A tube that hangs a spinning spray disc below a drone's motor pod. Heights are from the underside of the pod's floor.
- The pod's floor is 2 mm thick, with a 35.3 mm hole. A lid closes the stem 3.2 mm above the datum, and the two hold the floor between them.
- Inside: an electric motor, 19 by 52 mm, 74 g, shaft 4 mm pointing down, with two M2.5 threads 14.4 mm apart in its lower face.
- A shaft seal, 4 by 8 by 2, keeps liquid from the motor.
- Liquid enters through the lid, 13.4 mm off the axis, at 1.5 litres a minute. It must drop into the disc's well, 36.2 mm across, whose rim is at -53.5.
- The disc's upper plate starts at -59.5 and turns at 16,000 rpm. The disc's hub, about 8 mm across, turns with it and stands up round the shaft to -57.5.
- Pesticides of all kinds.
- 16,000 a year.

Running a hose down to the disc would put it beside a part turning at 16,000 rpm, so I take the liquid down inside the stem's wall. Glass-filled polypropylene resists the chemicals and is stiff enough for the motor.

The stem is 35 mm across, with walls of 1.8 mm, and ends at -54, just inside the rim of the disc's well; only a small collar round the shaft goes 3 mm lower. A 47 mm flange bears under the pod's floor. Five columns run down the inside. One holds the feed channel, 3.8 mm at its ends and about 3.3 in the middle, where two core pins meet; the liquid runs there at about 2.9 m/s. The other four take the lid's screws, one on each side of the feed to press its seal. Together they centre the motor, with 0.1 mm to spare at its foot.

The floor is 3.4 mm thick and holds the shaft seal from above. Below the screws the columns are cored out, to keep the walls even and avoid sinks.

The model, in build123d:

```python
"""Atomizer stem. The underside of the pod's floor lies at z = -48."""

import math
from build123d import *

def tan(angle):
    return math.tan(math.radians(angle))


def polar(radius, angle):
    return radius * math.cos(math.radians(angle)), radius * math.sin(math.radians(angle))


def corners(x, y, centre=(0, 0)):
    return [(centre[0] + a * x, centre[1] + b * y) for a, b in ((1, 1), (-1, 1), (-1, -1), (1, -1))]


CENTRE = [(0, 0)]
PILOT_D = 2.3
CLEAR = {2.5: 2.9, 3: 3.4, 4: 4.5, 5: 5.5, 6: 6.6}  # clearance holes, ISO 273
POD_BOTTOM = -48
POD_WALL = 2
STEM_D, STEM_FLANGE, STEM_CONE, STEM_END, STEM_WALL, STEM_FLOOR = 35, 47, 12, -102, 1.8, 3.4
SEAL_SEAT = 1.2
STEM_TOP = POD_BOTTOM + POD_WALL + SEAL_SEAT  # the lid lands on the stem alone, and holds the pod's floor through an O-ring
FEED_AT = (13.4, 0)
FEED_D = 3.8
STEM_COLUMNS = (55, 140, 220, 305)  # a screw stands on each side of the feed's seal
STEM_SCREWS = [polar(FEED_AT[0], a) for a in STEM_COLUMNS]
SPIN_SHAFT = 4
SPIN_SCREWS = [(0, 7.2), (0, -7.2)]
UP = (Align.CENTER, Align.CENTER, Align.MIN)


def outline(points, radius=0, inset=0, on=Plane.XY):
    """A polygon, moved in by inset, with rounded corners."""
    area = sum(a[0] * b[1] - a[1] * b[0] for a, b in zip(points, [*points[1:], points[0]]))
    ring = [Vector(*p) for p in (points if area > 0 else points[::-1])]
    inward = [(b - a).normalized().rotate(Axis.Z, 90) for a, b in zip(ring, ring[1:] + ring[:1])]
    moved = [p + (m + n) * (inset / (1 + m.dot(n))) for p, m, n in zip(ring, inward[-1:] + inward[:-1], inward)]
    with BuildSketch(on) as sketch:
        Polygon(*[(p.X, p.Y) for p in moved], align=None)
        if radius > 0:
            fillet(sketch.vertices(), radius)
    return sketch.sketch


def prism(points, start, end, radius=0, draft=0, inset=0, on=Plane.XY, mode=Mode.ADD):
    """Feature: a polygon drawn from one level to another, narrowing by its draft."""
    first = outline(points, radius, inset, on.offset(start))
    if not draft:
        return extrude(first, amount=end - start, dir=on.z_dir, mode=mode)
    lean = abs(end - start) * tan(draft)
    last = outline(points, max(radius - lean, 0.4) if radius else 0, inset + lean, on.offset(end))
    return loft([first.face(), last.face()], ruled=True, mode=mode)


def rounds(places, d, start, end, draft=0, on=Plane.XY, mode=Mode.ADD):
    """Feature: round bosses of diameter d at start, narrowing toward end by their draft."""
    height, turn = abs(end - start), (0 if end > start else 180, 0, 0)
    with Locations(*[on.location * Location((x, y, start), turn) for x, y in places]):
        if draft:
            Cone(d / 2, d / 2 - height * tan(draft), height, align=UP, mode=mode)
        else:
            Cylinder(d / 2, height, align=UP, mode=mode)


def holes(places, d, start, end, draft=0, on=Plane.XY):
    rounds(places, d, start, end, draft, on, Mode.SUBTRACT)


def pilots(places, start, end):
    """Feature: cored holes for tapping screws."""
    holes(places, PILOT_D, start, end, 0.6)


def turned(profile, radius=0, on=Plane.XY, mode=Mode.ADD):
    """Feature: a profile of (radius, height) revolved about the plane's normal."""
    section = outline(profile, radius, on=Plane(on.origin, on.x_dir, -on.y_dir))
    revolve(section.faces(), Axis(on.origin, on.z_dir), mode=mode)


radius, floor, cored = STEM_D / 2, STEM_END + STEM_FLOOR, POD_BOTTOM - STEM_CONE / 2
with BuildPart() as room:
    rounds(CENTRE, STEM_D - 2 * STEM_WALL, STEM_TOP, floor, 0.52)
    for turn in (0, *STEM_COLUMNS):  # these columns centre the motor
        prism(corners(6, 3.3, (FEED_AT[0] + 2.7, 0)), STEM_TOP, floor, 3, -0.52, on=Plane.XY.rotated((0, 0, turn)), mode=Mode.SUBTRACT)
with BuildPart() as part:
    turned([(0, STEM_TOP), (radius, STEM_TOP), (radius, POD_BOTTOM), (radius + 0.2, cored), (radius + 1.2, cored), (STEM_FLANGE / 2 - STEM_WALL, POD_BOTTOM),
            (STEM_FLANGE / 2, POD_BOTTOM), (STEM_FLANGE / 2 - 0.05, POD_BOTTOM - 1.5), (radius, POD_BOTTOM - STEM_CONE),
            (radius - 0.45, STEM_END + 0.8), (radius - 1.2, STEM_END), (4, STEM_END), (3.8, STEM_END - 3), (0, STEM_END - 3)])
    add(room.part, mode=Mode.SUBTRACT)
    for end in (STEM_TOP, STEM_END):
        holes([FEED_AT], FEED_D, end, (STEM_TOP + STEM_END) / 2, 0.5)
    pilots(STEM_SCREWS, STEM_TOP, STEM_TOP - 16)
    holes(STEM_SCREWS, FEED_D + 0.4, STEM_END, STEM_TOP - 19, 0.6)
    holes(CENTRE, 2 * SPIN_SHAFT, floor, floor - 2)  # seat of the lip seal 4 x 8 x 2
    holes(CENTRE, SPIN_SHAFT + 1, floor, STEM_END - 3)
    holes(SPIN_SCREWS, CLEAR[2.5], floor, STEM_END)

result = part.part
```
